Please design the finger grip for the vent screw of a vacuum pump. Users open the screw by hand to let air in, and close it by hand until it meets a metal stop. No tool should be needed.

The grip goes on the screw's stainless steel stem, which you can have loose, before it is fitted to the pump. The stem's head is a plain cylinder 16 mm across with a 0.5 mm chamfer at its outer end. With the vent shut, the head reaches from 1.5 to 10.5 mm out from a flat on the pump's side; take that flat as the datum. Unscrewing moves the stem outward.

Starting 9.5 mm above the screw's axis, the pump's round housing bulges up to 3 mm out from the flat. The grip must turn clear of it, and end within 24 mm of the flat.

It sees finger torque in both directions and room air, never vacuum. Quantity: 2,000 a year, one per pump.

Fingers turn a bare 16 mm steel head poorly, so this is a cap 25 mm across: the same finger force gives 1.6 times the torque. Ten flutes, 0.8 mm deep, keep fingers from slipping.

I mould it in PA6-GF30 directly onto the stem's head, which saves a screw or a glued joint. The glass fibre stiffens the nylon and slows its creep, which relaxes the grip on the steel.

The cap covers only the outer 4.5 mm of the head. Its rim then turns 6 mm from the flat, 3 mm clear of the housing's bulge. If it covered the whole head, the rim would sit 1.5 mm from the flat and strike the housing.

The end wall is 3.5 mm thick and the side 3.6 to 4.5 mm, near enough to even for moulding. Outside and flutes have 1° of draft towards the closed end.

The weak point is the hold on the head. It is round and smooth, so shrinkage alone carries the torque, and that has to be tested.

CAD program (CadQuery, mm):

```python
"""Vent knob.

Z = 0 is the open rim, 6 mm out from the pump's flat with the vent shut; Z points outward, to the closed end.
"""

from math import cos, radians, sin, tan
import cadquery as cq

KNOB_R = 12.5
KNOB_H = 8
KNOB_WALL = 3.5
FLUTES = 10
FLUTE_R = 3
FLUTE_DEPTH = 0.8
DRAFT = 1
VENT_R = 8
RIM_CHAMFER = 1
VENT_CHAMFER = 0.5

lean = KNOB_H * tan(radians(DRAFT))
top_r = KNOB_R - lean
floor_z = KNOB_H - KNOB_WALL

knob = (
    cq.Workplane("XZ")
    .polyline([
        (VENT_R, 0),
        (KNOB_R, 0),
        (top_r + RIM_CHAMFER * sin(radians(DRAFT)), KNOB_H - RIM_CHAMFER * cos(radians(DRAFT))),
        (top_r - RIM_CHAMFER, KNOB_H),
        (0, KNOB_H),
        (0, floor_z),
        (VENT_R - VENT_CHAMFER, floor_z),
        (VENT_R, floor_z - VENT_CHAMFER),
    ])
    .close()
    .revolve(360, (0, 0, 0), (0, 1, 0))
)

flute = cq.Solid.makeCone(FLUTE_R, FLUTE_R + lean, KNOB_H)
flutes = (
    cq.Workplane("XY")
    .polarArray(KNOB_R - FLUTE_DEPTH + FLUTE_R, 180 / FLUTES, 360, FLUTES)
    .eachpoint(lambda loc: flute.moved(loc))
)

result = knob.cut(flutes)
```
